This spring presses a small button into the hollows of a lens wheel, so that each lens clicks into place. With the button in a hollow, its flat end is the datum; it backs away 0.7 mm at each crest. Two seats face the wheel 0.46 mm beyond the datum, their inner edges 28 mm apart and each 3.4 mm long; the ends may slide on them. Two 7.2 mm posts stand behind, 10 mm to either side of the middle, with centres 4.5 mm beyond the datum. The space is 5.3 mm high. The button needs at least 0.5 N in a hollow and no more than 2 N on a crest, thousands of times a year. Quantity: 40,000 a year.

There is under 1 mm for the spring to flex in front of the posts, which rules out a coil and suits a wide, thin leaf. It is sheared from hard 301 stainless strip and bent once at the middle.

The leaf is 33 mm long, so each end overlaps its seat by 2.5 mm and can slide. It is 4.6 mm wide and 0.2 mm thick, and over the 28 mm span its rate is 1.3 N/mm. As fitted, the V is bent by 2°; when free, by 6°. That gives 0.5 mm of preload, or 0.6 N, and 1.2 mm on a crest, or 1.5 N. A 0.25 mm leaf would be twice as stiff and reach 3 N.

On the crest the stress is 1.5 × 28/4 / 0.031 = about 340 MPa, low for hard strip. The knee has a 2 mm inner radius.

CAD program (CadQuery, mm):

```python
"""Index spring. A shallow V; its knee bears on the button and its ends slide on two seats in the cover."""

from math import cos, radians, sin
import cadquery as cq

LEAF_L = 33
LEAF_W = 4.6
LEAF_T = 0.2
LEAF_BEND = 2
LEAF_R = 2

half = radians(LEAF_BEND / 2)
knee_length = 2 * half * (LEAF_R + LEAF_T / 2)
arm = (LEAF_L - knee_length) / 2


def arm_points(radius):
    """Knee and tip of the right arm, on the face that bends at this radius."""
    x, y = radius * sin(half), LEAF_R + LEAF_T - radius * cos(half)
    return (x, y), (x + arm * cos(half), y + arm * sin(half))


(lower_knee_x, lower_knee_y), (lower_tip_x, lower_tip_y) = arm_points(LEAF_R + LEAF_T)
(upper_knee_x, upper_knee_y), (upper_tip_x, upper_tip_y) = arm_points(LEAF_R)

leaf = (
    cq.Workplane("XY")
    .moveTo(-lower_tip_x, lower_tip_y)
    .lineTo(-lower_knee_x, lower_knee_y)
    .threePointArc((0, 0), (lower_knee_x, lower_knee_y))
    .lineTo(lower_tip_x, lower_tip_y)
    .lineTo(upper_tip_x, upper_tip_y)
    .lineTo(upper_knee_x, upper_knee_y)
    .threePointArc((0, LEAF_T), (-upper_knee_x, upper_knee_y))
    .lineTo(-upper_tip_x, upper_tip_y)
    .close()
    .extrude(LEAF_W)
)

result = leaf
```
